Two tall doors close the rear of a kiosk full of warm appliances, and this is the sheet that forms the outside of one, 48 a year. From the kiosk's middle line and the floor, the hinges' barrels begin at 984 mm, a fixed panel lies above at 2,420 mm, and the other door meets it at the middle; a frame of 40 mm wide steel tube behind the sheet has its uprights centred at 22 and 962 mm and its rails at 60, 1,230 and 2,399 mm. A 60 mm square rail of the kiosk itself runs across 20 mm behind the sheet, centred at 2,160 mm. A cam lock with an M22 body, 20 mm across its flats, sits at 90 mm, 1,515 mm up, air needs at least 130 cm² low down and as much high up without letting a finger in, and staff pull the door open by hand with no handle that projects.

Air comes first, as it takes the most room. Two fields of 24 slots, each slot 110 × 6 mm, give 157 cm² apiece. One is centred 300 mm above the floor and the other at 2,159 mm, clear of the door's tubes, so that cool air enters low. The kiosk's rail lies behind the middle of the upper field, but air passes over and under it through the 20 mm gap: 2 × 530 × 20 mm is 212 cm², more than the slots themselves. At 6 mm wide, the slots keep fingers out.

A recessed pull would need a pressing or a bought cup. An upright slot, 110 × 28 mm, takes four fingers instead. It lies 1,100 mm up and 90 mm from the middle line, near the free edge where the pull has most leverage, and past the upright that would block the fingers. Left as sharp as the laser makes them, its edges could cut the fingers that pull on them, so they are rounded to 0.5 mm on both faces.

The lock's hole, 22.4 mm with flats 20.4 mm apart, keeps the body from turning with the key.

The tube frame gives the stiffness, so 1.5 mm of DC01 is enough for a leaf of 980 × 2,379 mm. It leaves 4 mm between the doors and 1 mm under the panel above. The laser cuts every outline, and the pull's edges are deburred and rounded with a hand tool while both faces are still open; the sheet is then welded to its frame and powder coated.

The model, in CadQuery:

```python
"""Door. The leaf, with slots low and high, through which the cabinet breathes."""

import cadquery as cq

CEILING = 2395
PANEL = 12
SHELL = 2 * PANEL  # the ceiling's panel and its backing
OVER = CEILING + SHELL
TUBE = 60
FOOT = 40
FRAME_HALF = 908
POST_WIDE = 80
GUSSET = 8
POST_X = FRAME_HALF + GUSSET + POST_WIDE / 2
SHELF_Z = 1620
DOOR = 1.5
DOOR_GAP = 2
DOOR_X = POST_X + POST_WIDE / 2 - 14
LOCK_X = 90
LOCK_DROP = 45
LOCK_HOLE = (22.4, 20.4)


def double_flat(d, across):
    """A circle with flats toward +y and -y."""
    flats = cq.Workplane("XY").rect(d + 2, across).extrude(DOOR)
    return cq.Workplane("XY").circle(d / 2).extrude(DOOR).intersect(flats)


LOCK_Z = SHELF_Z - TUBE - LOCK_DROP

door = (
    cq.Workplane("XY")
    .moveTo(DOOR_GAP, FOOT)
    .rect(DOOR_X - DOOR_GAP, OVER - FOOT, centered=False)
    .extrude(DOOR)
)
for z in (FOOT + 260, OVER - 260):
    vents = (
        cq.Workplane("XY", origin=(DOOR_X / 2, z, 0))
        .rarray(140, 20, 4, 6)
        .slot2D(110, 6)
        .extrude(DOOR)
    )
    door = door.cut(vents)
door = door.cut(cq.Workplane("XY").center(LOCK_X, 1100).slot2D(110, 28, 90).extrude(DOOR))
door = door.cut(double_flat(*LOCK_HOLE).translate((LOCK_X, LOCK_Z, 0)))

# Fingers pull on the upright slot, so its edges are rounded on both faces
door = (
    door.edges("<Z or >Z")
    .filter(lambda edge: abs(edge.Center().y - 1100) < 60)
    .fillet(0.5)
)

result = door
```
